A self-driving carrier has a rocker on each side that bears a drive wheel and a castor. This part is the axis on which both rockers turn, 7 degrees each way, and it ties them to the frame.

Distances are from the robot's middle, along the axis:
- Frame: two 3 mm steel side walls, outer faces at 115 mm, with holes cut to suit. The frame is a weldment and is powder coated.
- Each rocker: two flanged composite bushes, bore 20 mm, flange 30 x 1.5 mm. The pack of bushes and sleeve fills 117 to 180 mm and needs about 0.4 mm of end play.
- A 30 mm washer for an M8 screw keeps each rocker on.
- Load: 1,000 N upwards per side, twice the standing load, acting at 168 mm.
- The two rockers must stay in line.
- 400 a year.

The load acts 51 mm outside the first bush's flange, so it bends the shaft as well as shearing it. With a stub on each wall, that 51 N m would go into 3 mm sheet. One bar through both walls lets the two sides balance each other and keeps the journals in line.

The bar is 25.4 mm S355, turned down to a 19.97 mm journal at each end and ground for the bushes. The step at 117 mm is the shoulder on which the inner flange runs, 2 mm clear of the wall. Bending there is 51,000 N mm / 782 mm³ = 65 MPa, far below the 345 that this steel has at such a thickness.

Each journal ends at 180.4 mm, so the washer seats on the shaft and leaves the bushes their 0.4 mm. An M8 thread 22 mm deep in each end takes the screw. The journals are masked when the frame is coated.

The model, in FreeCAD:

```python
"""Pivot shaft."""

import FreeCAD as App
import Part
from FreeCAD import Vector

THREAD_DEPTH = {6: 14, 8: 22}
DRILL_PAST, END_CHAMFER = 4, 0.5
SHAFT_D = 25.4
SHOULDER_X = 117
JOURNAL_D = 19.97
END_PLAY = 0.4
BUSH_WALL = 1.5
SLEEVE_L = 60
SLEEVE_X = SHOULDER_X + BUSH_WALL
SHAFT_END = SLEEVE_X + SLEEVE_L + BUSH_WALL + END_PLAY
FLIP = App.Rotation(Vector(1, 0, 0), 180)


def tapped_hole(d):
    """A blind thread from z = 0 upward, with the tap drill's run-out and point."""
    core, depth = {6: 5, 8: 6.8}[d] / 2, THREAD_DEPTH[d]
    thread = Part.makeCylinder(d / 2, depth)
    run_out = Part.makeCylinder(core, DRILL_PAST, Vector(0, 0, depth))
    point = Part.makeCone(core, 0, 0.6 * core, Vector(0, 0, depth + DRILL_PAST))
    return thread.multiFuse([run_out, point]).removeSplitter()


part = Part.makeCylinder(JOURNAL_D / 2, 2 * SHAFT_END, Vector(0, 0, -SHAFT_END))
part = part.makeChamfer(END_CHAMFER, [e for e in part.Edges if isinstance(e.Curve, Part.Circle)])
part = part.fuse(Part.makeCylinder(SHAFT_D / 2, 2 * SHOULDER_X, Vector(0, 0, -SHOULDER_X))).removeSplitter()
bore = tapped_hole(8)
for place in (
    App.Placement(Vector(0, 0, -SHAFT_END), App.Rotation()),
    App.Placement(Vector(0, 0, SHAFT_END), FLIP),
):
    part = part.cut(bore.transformed(place.toMatrix()))

result = part.removeSplitter()
Part.show(result)
```
